Job: a bar along each long side of a carrier's deck, to which users hook and tie their load straps.

It hangs below the deck frame on three posts, 30 mm square, with centres at the middle and 735 mm either way. The end posts are cut at 45° at their lower ends. The deck is 1500 long and nothing may stick out beyond it. The frame's underside is 521 mm above the ground and the track's top run about 382, and a strap hook must pass above and below the bar.

A strap may pull 2 kN anywhere along it. Straps and hooks chafe, and the machine is hosed down after work with fertiliser. 120 pieces a year.

Worst is a strap pulling midway between two posts. The clear span is 705, so if the posts gave no fixity the moment would be 2,000 N × 705 / 4 = 353 N m. A 30 × 30 × 3 box tube has 2,480 mm³, which gives 142 MPa. The steel yields at about 210.

Hooks would soon wear through paint, so I use 304 stainless, left bare and passivated.

The tube is as wide as the posts, which makes plain weld seams. Its ends are sawn at 45° to meet the end posts, 1470 long on the centre line and 1500 on the long lower side. The mitres shut the tube, so no water or dirt gets in and no cap is needed.

The part in CadQuery (millimetres):

```python
"""Rail, drawn along x about its own middle; its +y side is the lower one on the machine."""

import cadquery as cq

DECK_L = 1500
TUBE, RAIL_WALL = 30, 3  # rails and posts 30 x 30
LENGTH = DECK_L - TUBE  # length on the centre line

bore = (
    cq.Workplane("XY")
    .box(LENGTH + 2 * TUBE, TUBE - 2 * RAIL_WALL, TUBE - 2 * RAIL_WALL)
    .edges("|X")
    .fillet(1)
)
tube = (
    cq.Workplane("XY")
    .box(LENGTH + 2 * TUBE, TUBE, TUBE)
    .edges("|X")
    .fillet(RAIL_WALL + 1)
    .cut(bore)
)

# 45 degree mitres leave the +y side long
mitred = (
    cq.Workplane("XY")
    .polyline([
        (-LENGTH / 2 + TUBE, -TUBE),
        (LENGTH / 2 - TUBE, -TUBE),
        (LENGTH / 2 + TUBE, TUBE),
        (-LENGTH / 2 - TUBE, TUBE),
    ])
    .close()
    .extrude(TUBE, both=True)
)

result = tube.intersect(mitred)
```
